Six of these uprights carry the two side beams of a sheet router, 1,800 a year. Measure heights from the floor, and the rest from the beam's inner face and the upright's centre line. The beam is 152 mm high with its underside at 832 mm; its face has M8 T-slots at 851, 889, 927 and 965 mm, and its double nuts have threads 90 mm apart. A levelling foot's M12 stem stands 29 mm from the face, with its nut's seat at 65 mm. A gusset and a tie lie against a side 73 mm from the centre line, and a cross member on the 4 mm gusset, all on M12 bolts 29 mm from the face at 115, 170, 490, 745 and 800 mm; they may come on either side. Each upright carries up to 1.5 kN down and 230 N along the beam, in a dusty workshop.

The upright must join beam, foot and bracing without welding, so it is a channel folded from 5 mm steel, laser-cut and powder coated. The 146 mm wide back lies flat on the beam. Eight M8 screws use all four slots: 230 N at the floor, 908 mm below the middle of the group, makes 209 N m. With that and their share of the 1.5 kN, 188 N a screw, the corner screws, 73 mm from that middle, see up to about 650 N each.

Both 50 mm flanges have the same 13.5 mm holes, so one piece serves left, right and either end. They hold one more hole at 426 mm for accessories. A tab folded in at the bottom takes the foot between two nuts; it is 116 mm wide, which keeps it clear of the side flanges as they are bent. The top ends at 982 mm, 2 mm under the beam's top, so nothing laid on the beam meets it.

The model, in build123d:

```python
"""Leg. A channel with its back on the side beam, and a tab for the foot."""

from math import dist
from build123d import *

CELL = 38  # slot pitch
BED_Z = 832  # top of the cross members
SIDE_SLOTS = [BED_Z + CELL * (k + 0.5) for k in range(4)]
LEG_W, LEG_D, LEG_T, LEG_LOW, LEG_TOP = 146, 50, 5, 65, 982
LEG_SCREWS = 90
FLANGE_HOLE = 29  # from the back of a channel to the holes in its flange
CROSS_BOLTS, GUSSET_BOLT, TIE_BOLTS = (800, 745), 490, (115, 170)
LEG_SPARE = 426
X, Y, Z = Vector(1, 0, 0), Vector(0, 1, 0), Vector(0, 0, 1)
CUT = Mode.SUBTRACT
SIDES = (-1, 1)
CLEAR = {3: 3.4, 4: 4.5, 5: 5.5, 6: 6.6, 8: 9, 12: 13.5}


def at(point, z=Z, x=None):
    """A place whose z axis points along z."""
    return Plane(origin=point, z_dir=z, x_dir=x).location


def row(count, pitch, middle=0):
    return [middle + pitch * (k - (count - 1) / 2) for k in range(count)]


def outline(corners, plane=Plane.XY):
    """A polygon; a third number at a corner is its radius."""
    with BuildSketch(plane) as sketch:
        Polygon(*[c[:2] for c in corners], align=None)
        for radius in {c[2] for c in corners if len(c) > 2}:
            spots = [c[:2] for c in corners if c[2:] == (radius,)]
            fillet([v for v in sketch.vertices() if any(dist((v.X, v.Y), s) < 1e-4 for s in spots)], radius)
    return sketch.sketch


def along_x(corners, x0, x1, mode=Mode.ADD):
    extrude(outline(corners, Plane.YZ.offset(x0)), x1 - x0, dir=X, mode=mode)


def oblong(u0, u1, v0, v1, *radius):
    return [(u0, v0, *radius), (u1, v0, *radius), (u1, v1, *radius), (u0, v1, *radius)]


def bosses(points, way, d, length, mode=Mode.ADD):
    with Locations(*[at(p, way) for p in points]):
        Cylinder(d / 2, length, align=(Align.CENTER, Align.CENTER, Align.MIN), mode=mode)


def holes(points, way, d, depth):
    bosses(points, way, d, depth, CUT)


def flange(a, b, out, up, t, shape, r=None):
    """A square bend that starts at the edge a-b of the outer face, and its flange.

    shape is the flange's height, or its free corners (along the edge, height) from b back to a.
    """
    a, b, r = Vector(a), Vector(b), r or t
    length, way, root = (b - a).length, (b - a).normalized(), r + t
    corners = shape if isinstance(shape, list) else [(length, shape, 3), (0, shape, 3)]
    plane = lambda origin: Plane(origin=origin, x_dir=way, z_dir=way.cross(up))
    revolve(outline(oblong(0, length, 0, t), plane(a)), Axis(a + up * root, out.cross(up)), 90)
    extrude(outline([(0, root), (length, root), *corners], plane(a + out * r)), t, dir=out)


root = 2 * LEG_T
half, low = LEG_W / 2 - root, LEG_LOW + root
high = LEG_TOP - low
with BuildPart() as leg:
    along_x(oblong(-half, half, low, LEG_TOP), 0, LEG_T)
    for s in SIDES:
        flange((0, s * half, low), (0, s * half, LEG_TOP), Y * s, X, LEG_T,
               [(high, 22), (high - 75, LEG_D), (-root, LEG_D, 5), (-root, 18), (0, 18)])
    flange((0, LEG_T - half, low), (0, half - LEG_T, low), -Z, X, LEG_T, LEG_D)
    holes([(0, y, z) for y in row(2, LEG_SCREWS) for z in SIDE_SLOTS], X, CLEAR[8], LEG_T)
    holes([(FLANGE_HOLE, -LEG_W / 2, z) for z in (*CROSS_BOLTS, GUSSET_BOLT, LEG_SPARE, *TIE_BOLTS)], Y, CLEAR[12], LEG_W)
    holes([(FLANGE_HOLE, 0, LEG_LOW)], Z, CLEAR[12], LEG_T)

result = leg.part
```
